- Job: holds a small switch board under three rubber keys on a pool robot, keeps the board sealed, and supports the edge of the key mat.
- Datum: the faces of two downward bosses, z = 0, at x = ±64 mm and y = 0. They take 2.9 mm screws from below.
- Key mat: 94 mm along x, y = −9 to 12, with 3 mm corners. Its 2 mm wide rim rests at z = 0, and the keys, centred at x = −30, 0 and 30, sink to z = −2.5.
- Board: 88 × 14 × 1.6 mm, centred at y = 0.5, underside at z = −7.3. Holes are at x = ±39, and parts on top stand up to 2.4 mm. The switches are reed switches, each closed by a magnet in its key as that sinks.
- Lead: 4 mm cable from below at x = 12, y = 0.5, with a grommet for a 6 mm hole in a 2 mm wall.
- Depth of water must not press the keys.
- Thumb load: 30 N. Chlorinated water, out of the sun.
- 20,000 a year.

The board must be dry while the space under the keys floods, so the box is a trough for potting resin. It is moulded in ABS, which is enough out of the sun.

The box is 18 mm high with 2 mm walls. Two bosses hold the board, and resin is poured to z = −2.5. That covers the tallest parts by 0.8 mm and gives the keys their stop. Two slots, 6 mm wide, run from the rim down to the resin. Water enters there and balances the pressure on the mat, and the slots drain it again.

Ears, 2.5 mm thick, reach out to the bosses. A 30 N press on an outer key puts 30 × 94 / 128 = 22 N on the nearer one, 17 mm from the box wall. The flat ear alone would see about 36 MPa there; a pair of gussets brings it to about 4 MPa and keeps the rim from sagging away from the mat.

CAD program (CadQuery, mm):

```python
"""Button box. Water comes in under the keypad, so that depth presses no key; the board and its switches lie under resin.

Drawn in the robot's frame, z up: the brief's datum lies at (0, 202, 215.5).
"""

import math
import cadquery as cq

DRAFT, LEAST_DRAFT = 0.6, 0.52
WALL = 3  # of the housing over the key mat
THIN = 2.5  # ears
ROOT_R = 0.8
SCREWS = {2.9: (6.4, 2.3, 3.2), 3.5: (7.6, 2.8, 3.9), 4.2: (9, 3.4, 4.6)}  # tapping screw: boss, pilot hole, clearance hole
TERRACE_Z = 220
KEY_Y = 206
SIDES = (1, -1)


def tan(angle):
    return math.tan(math.radians(angle))


def prism(x0, x1, y0, y1, z0, z1, draft=DRAFT, r=0):
    """A rectangle at z0, its corners rounded by r, drawn to z1 with draft."""
    sketch = cq.Sketch().rect(x1 - x0, y1 - y0)
    if r:
        sketch = sketch.vertices().fillet(r)
    plane = cq.Workplane("XY", origin=((x0 + x1) / 2, (y0 + y1) / 2, z0))
    return plane.placeSketch(sketch).extrude(z1 - z0, taper=draft)


def turned(profile):
    """A profile in radius and z, revolved."""
    return cq.Workplane("XZ").polyline(profile).close().revolve(360, (0, 0), (0, 1))


BOX_SCREW = (64, KEY_Y - 4)
BOX = (-47, 47, KEY_Y - 13, KEY_Y + 8)
BOX_TOP = TERRACE_Z - WALL - 1.5
BOX_BOTTOM = BOX_TOP - 18
BUTTON_Y = KEY_Y - 3.5
BUTTON_Z = BOX_TOP - 7.3
BUTTON_SCREW = 39
KEY_TRAVEL = 2.5
RESIN_Z, BUTTON_LEAD = BOX_TOP - KEY_TRAVEL, (12, BUTTON_Y)

x, y = BOX_SCREW
floor = BOX_BOTTOM + 2
boss_d, pilot_d, clearance_d = SCREWS[2.9]


def between_gussets(edge):
    """The inside corners of an ear's underside, the box's end and the gussets' inner sides."""
    c = edge.Center()
    if abs(c.y - y) > 3.5:
        return False
    on_wall = 46 < abs(c.x) < 48 and floor < c.z < BOX_TOP - 1
    under_ear = abs(c.z - (BOX_TOP - THIN)) < 0.01 and 46 < abs(c.x) < x - 4
    return on_wall or under_ear


# an ear with its two gussets
ear = prism(44, x + 4.5, y - 5, y + 5, BOX_TOP - THIN, BOX_TOP, 0, 3)
gusset = (
    cq.Workplane("XZ", origin=(0, y, 0))
    .polyline([(44, BOX_TOP - 1), (x - 3, BOX_TOP - 1), (x - 3, BOX_TOP - 4), (44, BOX_TOP - 14)])
    .close()
    .extrude(6, both=True)
)
for side in SIDES:
    y0, y1 = sorted((y + side * 3.2, y + side * 4.9))
    ear = ear.union(gusset.intersect(prism(40, x + 2, y0, y1, BOX_TOP, BOX_BOTTOM)))

box = prism(*BOX, BOX_TOP, BOX_BOTTOM, r=3).union(ear).union(ear.mirror("YZ"))
box = box.edges().filter(between_gussets).fillet(ROOT_R)  # between the gussets

box = box.cut(prism(BOX[0] + 2, BOX[1] - 2, BOX[2] + 2, BOX[3] - 2, BOX_TOP, floor, r=1))
vent = prism(12, 18, BOX[2] - 1, BOX[2] + 3, BOX_TOP, RESIN_Z, 3)
box = box.cut(vent).cut(vent.mirror("YZ"))  # vents, which drain down to the resin

height = BUTTON_Z - (BOX_BOTTOM + 1)
boss = turned([(0, 0), (boss_d / 2, 0), (boss_d / 2 + height * tan(DRAFT), -height), (0, -height)])
for side in SIDES:
    box = box.union(boss.translate((side * BUTTON_SCREW, BUTTON_Y, BUTTON_Z)))
box = box.edges().filter(lambda edge: abs(edge.Center().z - floor) < 0.01).fillet(ROOT_R)

# pilot holes for the tapping screws, each with a lead-in
r, deep = pilot_d / 2 + 0.05, BUTTON_Z - floor
pilot = turned([(0, 0), (r + 0.45, 0), (r, -0.5), (r - deep * tan(LEAST_DRAFT), -deep), (0, -deep)])
for side in SIDES:
    box = box.cut(pilot.translate((side * BUTTON_SCREW, BUTTON_Y, BUTTON_Z)))

box = box.cut(
    cq.Workplane("XY", origin=(0, 0, BOX_TOP - THIN))
    .pushPoints([(side * x, y) for side in SIDES])
    .circle(clearance_d / 2)
    .extrude(THIN)
)
box = box.cut(cq.Workplane("XY", origin=(*BUTTON_LEAD, BOX_BOTTOM)).circle(3).extrude(2))  # for the lead's grommet

result = box
```
